The head of a stage light is clamped between the two legs of a steel yoke, and friction alone must hold its angle. This part goes between head and leg on each side, so 60,000 are needed a year.
- Head side: a flat plastic seat 22 mm across, with a central spigot 9 mm in diameter and 0.8 high.
- Yoke side: a painted leg 25 mm wide with a 6.6 mm hole on the same axis. The legs spring to suit any gap from 1 to 2.5 mm.
- A hand knob presses the joint with 420 to 830 N.
- Each side must hold 0.6 N m, at any angle and without steps.
- It must stay on the head while the yoke is sprung over it.
- Dry rooms up to 40 °C; years under pressure.

Rubber gives high friction on both paint and plastic, and holds at any angle. EPDM sheet ages well, and a plain ring can be cut from stock with a steel-rule die, with no mould to pay for.

I use the whole 22 mm seat, since friction torque grows with radius. At the lightest clamping, with friction taken as 0.5 and a mean radius of 7.8 mm, it holds 420 × 0.5 × 0.0078 = 1.6 N m, over twice the need. The pressure is then about 1.3 MPa. Friction and creep remain to be tested.

The hole is 8.7 mm, so the ring stretches over the 9 mm spigot and stays there while the yoke goes on. At 1.5 mm thick it stands 0.7 above the spigot, so the leg presses on rubber and not on plastic.

The model, in CadQuery:

```python
"""Friction washer."""

import cadquery as cq

SEAT_D = 22
WASHER_HOLE = 8.7
WASHER_T = 1.5

result = (
    cq.Workplane("XY")
    .circle(SEAT_D / 2)
    .circle(WASHER_HOLE / 2)
    .extrude(WASHER_T)
)
```
